The far end of a drive screw needs a steady bearing. The screw ends in a 7.92 mm journal, 9.5 mm long, which finishes flush with the outer face of a 4 mm steel end plate that has a 12 mm hole. At the end of its travel a nut comes to 2.7 mm from the plate's inner face; the nut is hollow there, 15 mm in bore. The plate is pushed over the screw's end at assembly, partly by feel. Thrust is taken elsewhere, so this bearing sees only about 15 N sideways, at 60 rpm, for up to eight hours a day. The yearly number is 300.

With 15 N and 60 rpm, a plain sleeve will do where a ball bearing would need a larger hole and a housing. Phosphor bronze on the steel journal needs only a smear of the screw's own grease.

The 4 mm plate alone would be a short bearing, so the bush is 8 mm long. One half sits in the plate, and the other stands inward along the journal. At 12 mm outside it slips into the nut's 15 mm hollow at the end of travel and costs no stroke. The pressure is 15 / (8 x 8) = 0.23 MPa.

The outside is turned to 12.04 mm for a press fit, and the 8 mm bore is reamed in the same chucking, so both are concentric. After pressing, about 0.05 mm of play remains.

The bore has a 0.5 mm chamfer at the inner end only, where the journal enters as the plate is pushed on. Outside, both ends have 0.3 mm chamfers.

The model, in build123d:

```python
"""End bush."""

from build123d import *

EDGE = 0.5  # lead-in chamfer
PRESS = 0.04
JOURNAL_D = 8


def lathed(points):
    """The half section (radius, z) of a round piece; a third number chamfers that corner, or rounds it if negative."""
    with BuildSketch(Plane.XZ) as sketch:
        with BuildLine():
            Polyline([p[:2] for p in points], close=True)
        make_face()
        for p in points:
            if len(p) > 2:
                (chamfer if p[2] > 0 else fillet)(sketch.vertices().sort_by_distance((p[0], p[1], 0))[0], abs(p[2]))
    return sketch.sketch


with BuildPart() as part:
    revolve(lathed([(JOURNAL_D / 2, 0, EDGE), (6 + PRESS / 2, 0, 0.3), (6 + PRESS / 2, 8, 0.3), (JOURNAL_D / 2, 8)]), Axis.Z)

result = part.part
```
